- One of four shutters, one above the other, in a round 58 mm fan outlet. Air pushes it open; when its fan stops it must fall shut and hold against 950 Pa from behind.
- Datum: its hinge axis, which lies in the plane of the seat.
- Hinge lugs: 58.5 mm apart, 3.5 mm thick and shared with the next outlet's shutters. Holes 2.2 mm, open to the rear through a 1.8 mm mouth.
- Seat: bars 2.8 mm high, centred 0.4 mm above each axis, with a 2.4 mm trough round the axis. The next axis is 14.5 mm below.
- Swing: 90 degrees, stopped at both ends.
- It should open at a few per cent of the fan's 950 Pa. Up to 40 °C, UL 94 V-0.
- 240,000 a year.

Gravity closes it, so it needs no spring, only low weight and a free hinge. I mould it in PC-ABS V0 as a plate 58 x 13.2 x 1.1 mm on a 2 mm rod. It weighs about 1.2 g, which over its area is some 15 Pa.

The rod's ends are pins 1.8 mm long. They snap through the 1.8 mm mouths and turn with 0.1 mm of play all round. Two flaps' pins share a 3.5 mm lug, with 0.4 mm between their ends when both flaps are centred.

At 13.2 mm height the free edge laps the next bar by 0.5 mm and stays 0.3 mm above the next rod. Two heels at the ends of the rod swing round against the bar and stop the plate at 90 degrees. Notches in the lower corners make room for the heels of the flap below. The mould parts flat through the rod's axis, so it needs no slides.

CAD program (FreeCAD, mm):

```python
"""Flap. Hangs shut from its rod, which lies along x. Its heels stop it on the seat's bar; its notches clear the heels of the flap below."""

import FreeCAD as App
import Part
from FreeCAD import Vector

OPENING = 58
FLAP_H = 13.2
FLAP_T = 1.1
FLAP_PLAY = 0.25
ROD_D, PIN_L, HEEL_W, HEEL_L, NOTCH_H = 2, 1.8, 1.5, 1.8, 1.1

plate = Part.makeBox(OPENING, FLAP_T, FLAP_H, Vector(-OPENING / 2, 0, -FLAP_H))
rod = Part.makeCylinder(
    ROD_D / 2, OPENING + 2 * PIN_L, Vector(-OPENING / 2 - PIN_L, 0, 0), Vector(1, 0, 0)
)

heel_x = (OPENING - HEEL_W) / 2
heels = [
    Part.makeBox(HEEL_W, HEEL_L, FLAP_T, Vector(x - HEEL_W / 2, 0, -FLAP_T))
    for x in (-heel_x, heel_x)
]

notch_w = HEEL_W + 4 * FLAP_PLAY
notches = [
    Part.makeBox(notch_w, 2 * FLAP_T, NOTCH_H, Vector(x - notch_w / 2, -FLAP_T, -FLAP_H))
    for x in (-heel_x, heel_x)
]

result = plate.fuse([rod] + heels).cut(notches)
Part.show(result)
```
